Design the short axle that carries a driven wheel of an indoor driverless vehicle and joins it to a gearbox; 600 are needed a year. Along the axis from the gearbox-side face of the first bearing, two bearings of 25 mm bore sit at 0 to 12 mm and 24 to 36 mm in a housing that ends at 39 mm, the gearbox's 14 mm shaft reaches in to 21 mm with a 5 mm key from −1 to 19 mm, and its collar ends at −10 mm. The wheel has a 36 mm centring bore, seats at 51 mm and is held by six M8 screws on a 54 mm circle, which reach 10 mm past that face; it brings 0.95 kN at 50 mm and up to 46 N m.

The gearbox shaft goes inside the axle, so that the first bearing lies round it and the unit stays short. That makes the key the hard spot: 46 N m at 7 mm radius is 6.6 kN, and over the 2 × 15 mm of flank where the key stands out of its shaft it gives 220 MPa. C45 bears that, with a yield of about 305 MPa in a bar this thick. Bending is slight, 0.95 kN × 20 mm at the outer bearing, or about 14 MPa.

The axle is turned from bar, with bearing seat, bore and circlip groove in one chucking. The bore runs right through, so that a broach can cut the keyway. This leaves 2.3 mm of steel between the keyway's corners and the circlip groove.

A 31 mm shoulder stops the outer bearing. The flange behind it is 72 mm across and 10 mm thick, so the M8 screws fill its threads and end flush. It starts 2 mm beyond the housing. A 36 mm pilot, 6 mm long, centres the wheel.

The model, in build123d:

```python
"""Axle. z runs along the axis towards the wheel; the first bearing's gearbox-side face, from which the brief measures, lies at z = 2."""

from build123d import *

SHAFT_D = 25
BEARING_W = 12
SPACER_L = 12
BEARING_Z = (2, 2 + BEARING_W + SPACER_L)
SEAT_END = BEARING_Z[1] + BEARING_W
SHAFT_GROOVE = 23.9
SHAFT_GROOVE_W = 1.3
AXLE_END, AXLE_FLANGE, AXLE_T, AXLE_PILOT, WHEEL_PCD, SHOULDER_D = -2, 72, 10, 36, 54, 31
WEB_Z = SEAT_END + 5 + AXLE_T
GEARBOX_SHAFT = 14
DRIVE_KEY = (5, 5, 20)
CHAMFER, FIT = 0.5, 0.04  # lead-ins; the clearance of the wheel's pilot, taken off its diameter
CUT = Mode.SUBTRACT


def circle(diameter, count=4, start=45, z=0):
    return [Rot(0, 0, start + 360 * k / count) * Pos(diameter / 2, 0, z) for k in range(count)]


def outline(points, plane=Plane.XY):
    """A closed sketch through points (x, y), rounded where one has a radius as its third number."""
    with BuildSketch(plane) as sketch:
        Polygon(*[p[:2] for p in points], align=None)
        for x, y, radius in [p for p in points if len(p) == 3]:
            fillet(sketch.vertices().sort_by_distance((x, y, 0))[0], radius)
    return sketch.sketch


def between(x0, x1, y0, y1, plane=Plane.XY, radius=0):
    x0, x1, y0, y1 = min(x0, x1), max(x0, x1), min(y0, y1), max(y0, y1)
    return outline([(*p, radius) if radius else p for p in ((x0, y0), (x1, y0), (x1, y1), (x0, y1))], plane)


def turned(profile):
    """The half section of a round piece, from points (diameter, z)."""
    return outline([(p[0] / 2, *p[1:]) for p in profile], Plane.XZ)


def bore(places, diameter, reach=12):
    """Plain or tapped holes through the walls that lie within reach of each place."""
    with Locations(*places):
        Cylinder(diameter / 2, 2 * reach, mode=CUT)


AXLE_SEAT = SHAFT_D + 0.01  # k6 for the bearings
AXLE_BACK = [(AXLE_SEAT - 1.4, AXLE_END), (AXLE_SEAT, AXLE_END + 0.7), (AXLE_SEAT, SEAT_END), (SHOULDER_D, SEAT_END), (SHOULDER_D, WEB_Z - AXLE_T, 1.5), (AXLE_FLANGE - 1, WEB_Z - AXLE_T), (AXLE_FLANGE, WEB_Z - AXLE_T + CHAMFER)]
AXLE_FRONT = [(AXLE_PILOT - FIT - 2, WEB_Z + 6), (AXLE_PILOT - FIT, WEB_Z + 5), (AXLE_PILOT - FIT, WEB_Z), (AXLE_FLANGE - 1, WEB_Z), (AXLE_FLANGE, WEB_Z - CHAMFER)]
AXLE_KEYWAY = GEARBOX_SHAFT / 2 + 2.3

with BuildPart() as axle:
    revolve(turned([(GEARBOX_SHAFT, AXLE_END + CHAMFER), (GEARBOX_SHAFT + 1, AXLE_END), *AXLE_BACK, *AXLE_FRONT[::-1], (GEARBOX_SHAFT, AXLE_FRONT[0][1])]))
    revolve(turned([(SHAFT_GROOVE, BEARING_Z[0] - SHAFT_GROOVE_W), (30, BEARING_Z[0] - SHAFT_GROOVE_W), (30, BEARING_Z[0]), (SHAFT_GROOVE, BEARING_Z[0])]), mode=CUT)
    extrude(between(0, AXLE_KEYWAY, -DRIVE_KEY[0] / 2, DRIVE_KEY[0] / 2), 2 * WEB_Z, both=True, mode=CUT)
    bore(circle(WHEEL_PCD, 6, 30, WEB_Z), 8, AXLE_T + 1)

result = axle.part
```
